Power and signals enter a robot's cast base through a window at the rear. We need the panel that closes this window and carries both sockets.

Measured from the panel's centre, x right and y up:
- The window is 130 mm wide and runs from y −67 to +68. Four M5 threads in the earthed base surround it at (±74, ±60).
- Power socket, 480 V, centred at (−28, 8): body 34 × 84 mm, four M4 screws at ±16 and ±51.5 from its centre.
- Round signal socket at (32, −26): body 20 mm, four M3 screws at ±14.
- There is no room behind for loose nuts once the harness is in.
- Plugs are pushed and pulled by hand, and about a metre of cable hangs from them.

Indoor use, wood dust, 300 a year.

Both sockets have to be screwed on from the front, so the panel needs its own threads. In 5 mm of S235 an M4 thread gets seven turns and an M3 ten, which is enough for hand-pulled plugs. Thin sheet would need inserts.

The panel is 164 × 152 mm. That overlaps the window by 17 mm at the sides and at least 8 mm above and below, and leaves metal outside the M5 screws. Their holes are 5.5 mm.

The power socket gets a 35 × 86 mm opening and the signal socket a 20.3 mm hole, so each body drops in with a little play and its screws set the position.

Laser cutting makes the outline, openings and M5 holes together. The eight small threads are then drilled and tapped in a jig. Tumbling breaks the edges before painting, since cables and fingers pass over them.

Painted all over, the panel would have no sure path to earth if a 480 V wire came loose behind it. So before painting, the eight small threads are plugged and a disc 10 mm across is masked round each M5 hole at the front. The M5 heads, 8.5 mm across, then sit on bare steel and earth the panel through the base.

CAD program (CadQuery, mm):

```python
"""Connector plate."""

import cadquery as cq


def corners(u, v, centre=(0, 0)):
    return [(centre[0] + a * u, centre[1] + b * v) for a, b in ((1, 1), (-1, 1), (-1, -1), (1, -1))]


PLATE_SIZE = (164, 152, 5)
PLATE_SCREWS = corners(74, 60)  # a disc 10 mm across round each stays unpainted at the front, to earth the panel
POWER_SOCKET, SIGNAL_SOCKET = (-28, 8), (32, -26)

SOCKET_SCREWS = corners(16, 51.5, POWER_SOCKET)  # housing size 16B
SIGNAL_SCREWS = corners(14, 14, SIGNAL_SOCKET)

window = (
    cq.Workplane("XY", origin=(*POWER_SOCKET, 0))
    .box(35, 86, PLATE_SIZE[2], centered=(True, True, False))
    .edges("|Z")
    .fillet(4)
)

blank = (
    cq.Workplane("XY")
    .box(*PLATE_SIZE, centered=(True, True, False))
    .edges("|Z")
    .fillet(4)
    .cut(window)
    .faces(">Z")
    .workplane(origin=(0, 0, 0))
    .pushPoints(PLATE_SCREWS)
    .hole(5.5)
    .pushPoints([SIGNAL_SOCKET])
    .hole(20.3)
)

# The sockets' threads are plugged for painting
plate = (
    blank.faces(">Z")
    .workplane(origin=(0, 0, 0))
    .pushPoints(SOCKET_SCREWS)
    .hole(4)
    .pushPoints(SIGNAL_SCREWS)
    .hole(3)
)

result = plate
```
